In a 1 ml piston pump, this part drives the glass piston and sets where the stroke ends. Heights count from the stop ring's flat top, on which it lands after every dose.

- Stop ring: landing face from Ø9.6 to Ø17.2, inside a skirt of Ø24 bore that rises 7 mm.
- Piston mount: internal thread M24 × 1.5, from 8 to 15.75 mm, with a roof above that has a Ø12 hole. Calibration screws the adjuster 0.75 mm either way.
- Piston: Ø4.5, with a fixed head Ø12, 6 to 10.5 mm up. The head needs 3 mm of float each way and 0.2 mm of end play, so that no side load reaches the glass.
- Locking key: a 3.9 mm hexagon that comes down through the hole to 12 mm.

A hand may press with 30 N. It is autoclaved at 121 °C with the pump. Build rate: 20,000 a year.

Each 0.1 mm at this stop changes the dose by π/4·4.5²·0.1 = 1.6 µl, so the part must keep its length. I mould it in PP-GF30, which is stiffer and creeps less than plain PP.

The piston's head cannot pass a hole made for its shank, so it slides in sideways through a T-slot. The slot is 18 mm wide for a 12 mm head, which gives the 3 mm of float, and 4.7 mm high for the end play. Once the part is screwed in, the mount's thread covers the upper part of the slot's side and keeps the head in.

The foot is 15 mm across. With the slot cut out, about 62 mm² lands on the ring, so 30 N presses with only 0.5 MPa. Above it the body is 22.4 mm wide, inside the skirt, and the thread starts at 8 mm, clear of the skirt's rim.

The part is 15 mm high, which leaves 0.75 mm under the mount's roof for calibration. A 4.1 mm hexagon socket takes the key. The recess round it leaves 2 mm over the piston's head.

The model, in OpenSCAD:

```openscad
/* Adjuster. */

$fn = 96;
eps = 0.01;

wall = 2;
play = 0.2;  // a side, between mouldings
bore = 4.5;
piston_gap = 0.005;  // each piston is ground to its own cylinder
adjuster_d = 24;
adjuster_l = 15;
adjuster_from = 8;
key_af = 4;
// the piston's head, from the adjuster's foot
head_d = 12;
head_h = 4.5;
head_z = 6;
float = 3;
piston_d = bore - 2 * piston_gap;

module slot(d, low, high) {
    translate([0, 0, low])
        linear_extrude(high - low)
            hull() {
                circle(d = d + 2 * float);
                translate([0, -adjuster_d]) circle(d = d + 2 * float);
            }
}

// Takes the piston's head from the side; the mount's hub closes it.
module tee_slot() {
    slot(piston_d, -eps, head_z);
    slot(head_d, head_z - play, head_z + head_h);
}

r = adjuster_d / 2;
roof = head_z + head_h + wall;

module adjuster() {
    difference() {
        rotate_extrude()
            polygon([
                [0, 0], [7.5, 0], [8, 2.5],
                [r - 0.8, head_z - 1], [r - 0.8, adjuster_from - 0.5],
                [r, adjuster_from], [r, adjuster_l],
                [r - 2.6, adjuster_l], [r - 2.8, roof],
                [4.2, roof], [4, adjuster_l], [0, adjuster_l]
            ]);
        tee_slot();
        translate([0, 0, head_z])
            cylinder(h = adjuster_l - head_z + eps, r = (key_af / 2 + 0.05) / cos(30), $fn = 6);
    }
}

adjuster();
```
